- Guides the polished steel rod of an actuator where it leaves the front cap. The rod is 30.2 mm and slides at about 60 mm/s, 20% of the time.
- Side load is small: the rod hangs between two pins.
- Sits in a 38.1 mm bore in a zinc cap. 14.4 mm of depth is free before the wiper seal, measured from the cap's rear face.
- At that face the bore opens to 48 mm, 3 mm deep. The tube's end lies 1.2 mm behind it.
- If an end switch fails, a plastic guide on the drive nut runs against the bush's rear face with 2,100 N.
- Greased for life, -40 to +85 °C.
- 20,000 a year.

Acetal slides well on a polished rod with one greasing, and it moulds cheaply. Moulding alone doesn't hold the two fits, so seat and bore are turned afterwards.

The seat is 38.18 mm, a light press in the cap's 38.1, with a 1 mm lead at its front end. The bore is 30.45 mm. Its 0.25 mm of play allows for the bore closing under the press fit and in heat, and most of all in the cold. From 20 down to -40 °C the bore shrinks by 0.20 mm and the rod by 0.03 mm, so 0.08 mm is left. The seat shrinks too, and below about -5 °C the press lets go.

A 47 × 3 mm flange sits in the recess at the rear. It passes the 2,100 N of a run against the stop straight into the cap, and the tube's end lets it back out by 1.2 mm at most. The bush is 13.8 mm long and so stays 0.6 mm clear of the wiper.

CAD program (build123d, mm):

```python
"""Rod bush."""

from build123d import *

ROD_D = 30.2
SEAL_D = 38.1
BUSH_L = 14
BUSH_FLANGE = 47
FLANGE_T = 3
BUSH_PLAY = 0.25


def turned(*points, mode=Mode.ADD):
    """A body of revolution about Z from (diameter, z) points."""
    with BuildSketch(Plane.XZ, mode=Mode.PRIVATE) as half:
        Polygon(*[(d / 2, z) for d, z in points], align=None)
    revolve(half.sketch, Axis.Z, mode=mode)


with BuildPart() as bush:  # the tube's end holds its flange in the cap
    seat, bore, end = SEAL_D + 0.08, ROD_D + BUSH_PLAY, 0.2 - BUSH_L
    turned((bore + 1, 0), (BUSH_FLANGE, 0), (BUSH_FLANGE, -FLANGE_T), (seat, -FLANGE_T), (seat, end + 1), (seat - 1, end), (bore, end), (bore, -0.5))

result = bush.part
```
